Design the piece that joins a vehicle's vertical steering shaft to its frame at each front corner; 40 a year, used outdoors. Measured from the shaft's axis, a 60 mm square axle tube lies on top of the piece and ends 5 mm outboard, and a 60 mm square leg stands on it from 5 to 65 mm outboard, while from below comes the shaft's 150 mm flange with eight M12 screws on a 120 mm circle, the first 22.5° from the direction of travel, each reaching 19 mm past the flange. The wheel can push up with 11 kN at 265 mm outboard, and its tyre comes no nearer to the axis than 145 mm.

The wheel's offset gives 11 kN × 0.265 m = 2.9 kN m. On eight screws at 60 mm radius the most loaded one pulls about 2 × 2,900 / (8 × 0.06) = 12 kN, or 144 MPa in an M12.

Some of these screws end right under the leg, where no nut could be fitted, so the plate itself is threaded. At 20 mm thick it takes all 19 mm of screw, about 1.6 diameters, and the tips stop 1 mm short of the tubes above.

The outline is 170 mm square, which leaves 10 mm round the flange and room for welds beside both tubes. Its corners are rounded to 55 mm, so the farthest point is 97 mm from the axis, well clear of the tyre. It is laser-cut from S235, which welds easily to the tubes.

CAD program (CadQuery, mm):

```python
"""Leg foot."""

import cadquery as cq

CARRIER_T = 20
KINGPIN_CIRCLE = 120


def make_leg_foot():
    return (
        cq.Workplane("XY")
        .rect(170, 170)
        .extrude(CARRIER_T)
        .edges("|Z")
        .fillet(55)
        .faces(">Z")
        .workplane(origin=(0, 0, CARRIER_T))
        .polarArray(KINGPIN_CIRCLE / 2, 22.5, 360, 8)
        .hole(12)
    )


result = make_leg_foot()
```
